Three phase leads, each 2.2 mm thick, pass from a motor's winding through its housing into a connector box. The window is 17 x 22 mm with 6 mm corner radii, in a wall 8.0 to 8.5 mm thick; outside, 1.5 mm round the window is free. The leads come up near the window's rear edge, and their slack must stay in the box, because a spinning rotor lies below. The part is pushed in from outside and sees about 100 °C and vibration. Yearly need: 10,000.

The part has to hold the leads as well as protect them, so I make it a cup with a floor and not an open ring. It is moulded in EPDM, which stands the heat and is soft enough to snap in.

The floor is 3 mm thick and has three 2 mm holes for the 2.2 mm leads. Each lead is gripped by itself and can't slip down towards the rotor. The holes lie 6.5 mm behind the centre, where the leads arrive, 4.5 mm apart.

The side wall is 1.2 mm thick. A rim, 1.3 mm wide all round, stops it outside. Below the wall a barb springs out by 0.6 mm; it begins 8.6 mm under the rim, just past the thickest part of the wall. Its nose tapers at 25° to find the window. The floor braces the wall just above the barb, so the wall can't fold there. The nose is hollow instead, and its soft rubber is squeezed inward by 0.6 mm a side on the way through.

CAD program (build123d, mm):

```python
"""Lead grommet. A cup that shuts the window. Its floor grips the three phase leads and keeps their slack in the box; its barb catches under the housing's wall"""

from build123d import *

WINDOW_W = 17
WINDOW_L = 22
WINDOW_R = 6
GROMMET_WALL, GROMMET_RIM, GROMMET_RIM_T, GROMMET_GRIP, GROMMET_BARB, GROMMET_NOSE = 1.2, 1.3, 1.5, 8.6, 0.6, 1.8
GROMMET_FLOOR_T, GROMMET_HOLE, GROMMET_PITCH, GROMMET_HOLE_Y = 3, 2, 4.5, -6.5  # each lead is gripped in a hole of its own
GROMMET_HOLES = [(k * GROMMET_PITCH, GROMMET_HOLE_Y) for k in (-1, 0, 1)]


def window_sketch(z, grown):
    with BuildSketch(Plane.XY.offset(z)) as window:
        RectangleRounded(WINDOW_W + 2 * grown, WINDOW_L + 2 * grown, WINDOW_R + grown)
    return window.sketch


with BuildPart() as grommet:
    extrude(window_sketch(0, GROMMET_RIM), amount=GROMMET_RIM_T)
    extrude(window_sketch(0, 0), amount=-GROMMET_GRIP)
    extrude(window_sketch(-GROMMET_GRIP, GROMMET_BARB), amount=-GROMMET_NOSE, taper=25)
    extrude(window_sketch(GROMMET_FLOOR_T - GROMMET_GRIP, -GROMMET_WALL), amount=GROMMET_GRIP, mode=Mode.SUBTRACT)
    extrude(window_sketch(-GROMMET_GRIP, -GROMMET_WALL), amount=-GROMMET_NOSE, mode=Mode.SUBTRACT)
    with Locations(*GROMMET_HOLES):
        Hole(GROMMET_HOLE / 2)

result = grommet.part
```
